- Behind the intake louvres of an outdoor generator enclosure, something must keep birds and leaves from the machine.
- All the cooling air passes here: 6.5 m³/s through an opening 1,100 mm wide and 1,200 mm high.
- Two upright steel cheeks, 1,230 mm high, flank the louvres and carry this part. Their outer faces are 1,104 mm apart, their inner faces 1,100 mm. They reach 15 mm above and 15 mm below the opening.
- The top louvre blade's inner edge ends 4 mm above the opening and 71 mm clear of the wall. Nothing else closes the space above it, between wall and screen.
- Depths count inward from the inner face of the intake wall: louvre blades end at 72.5 mm, the cheeks' edges at 79 mm, and the noses of the noise splitters begin at about 105 mm.
- No moving part is within reach, so it need not stop fingers.
- Damp outside air and some driven rain reach it.
- 800 a year, one for each enclosure.

Air decides the pattern: the screen must stop a bird and yet stay mostly open. I use upright slots 20 mm wide and 80 mm high, 41 across and 14 high, with bars of 5 and 6 mm between them. The 574 slots give 0.92 m² and the 41 in the top flange 0.05 m², so 6.5 m³/s passes at 6.7 m/s on average.

A laser would have to follow 574 × 200 mm and 41 × 160 mm, or 121 m of edge. On a turret punch each slot is one stroke of a standard tool, so the sheet is sheared, punched, levelled and then folded. It is 1.5 mm galvanised steel, powder coated with the intake wall.

Both sides fold back into 28 mm legs, which stiffen the slotted face. They fit over the cheeks' outer faces and lap them by 25 mm, enough for spot welds. The face then stands 8 mm behind the louvre blades and over 20 mm before the splitters. A plain border of 43 mm at each side keeps the slots away from the bends.

The top must be closed too. Above the top louvre blade a way about 60 mm high leads in, then up through the 80 mm between wall and face, and a bird would pass over a plain upper edge. So that edge has a flange folded toward the wall, 81 mm deep over the face and 1,098 mm wide. It passes between the cheeks, 9.5 mm above the top blade, and ends 1 mm short of the wall and of each cheek. A row of 41 slots in it, 20 mm by 60 mm, lets the top louvre still draw air. The legs stop 6 mm below the top, so that their folds don't meet the flange's.

The model, in CadQuery:

```python
"""Bird screen.

X runs inward from a plane 4 mm outside the intake wall's inner face; Z runs up from the screen's mid-height.
"""

import cadquery as cq

T = 2
GUARD_T = 1.5
BEND_R = 3
NOTCH = T + BEND_R + 1
LIP = 22
INTAKE_HALF = 550
INTAKE_Z = (560, 1760)
BLADE_DEPTH = 75
CHEEK_X, CHEEK_H, BIRD_SLOT, BIRD_PITCH, BIRD_COUNT = BLADE_DEPTH + 8, INTAKE_Z[1] - INTAKE_Z[0] + 30, (80, 20), (86, 25), (14, 41)
FLANGE, FLANGE_HALF, FLANGE_SLOT = 81, INTAKE_HALF - 1, 60  # the top flange ends 1 mm short of the wall and of each cheek


def block(depth, half_width, radius):
    """A block reaching forward from the lips' free edges, its two front upright edges rounded. It stops a notch below the top."""
    return (
        cq.Workplane("XY", origin=(x - LIP - NOTCH, 0, -NOTCH / 2))
        .box(depth, 2 * half_width, CHEEK_H - NOTCH, centered=(False, True, True))
        .edges("|Z and >X")
        .fillet(radius)
    )


def top_block(inset, radius):
    """A block between the cheeks, reaching forward from the top flange's free edge, its upper front edge rounded."""
    return (
        cq.Workplane("XY", origin=(x - FLANGE, 0, CHEEK_H / 2 - NOTCH))
        .box(FLANGE - inset, 2 * FLANGE_HALF, NOTCH - inset, centered=(False, True, False))
        .edges(">X and >Z")
        .fillet(radius)
    )


x, y = CHEEK_X + 2 * GUARD_T, INTAKE_HALF + T + GUARD_T

screen = block(LIP + NOTCH, y, 2 * GUARD_T).cut(block(LIP + NOTCH - GUARD_T, y - GUARD_T, GUARD_T))
screen = screen.union(top_block(0, 2 * GUARD_T).cut(top_block(GUARD_T, GUARD_T)))

slots = (
    cq.Workplane("YZ", origin=(CHEEK_X, 0, 0))
    .rarray(BIRD_PITCH[1], BIRD_PITCH[0], BIRD_COUNT[1], BIRD_COUNT[0])
    .rect(BIRD_SLOT[1], BIRD_SLOT[0])
    .extrude(3 * GUARD_T, clean=False)
)

# The top louvre draws its air through these, midway between the flange's free edge and its bend.
top_slots = (
    cq.Workplane("XY", origin=(x - FLANGE / 2 - GUARD_T, 0, CHEEK_H / 2 - 2 * GUARD_T))
    .rarray(BIRD_PITCH[0], BIRD_PITCH[1], 1, BIRD_COUNT[1])
    .rect(FLANGE_SLOT, BIRD_SLOT[1])
    .extrude(3 * GUARD_T, clean=False)
)

result = screen.cut(slots, clean=False).cut(top_slots, clean=False)
```
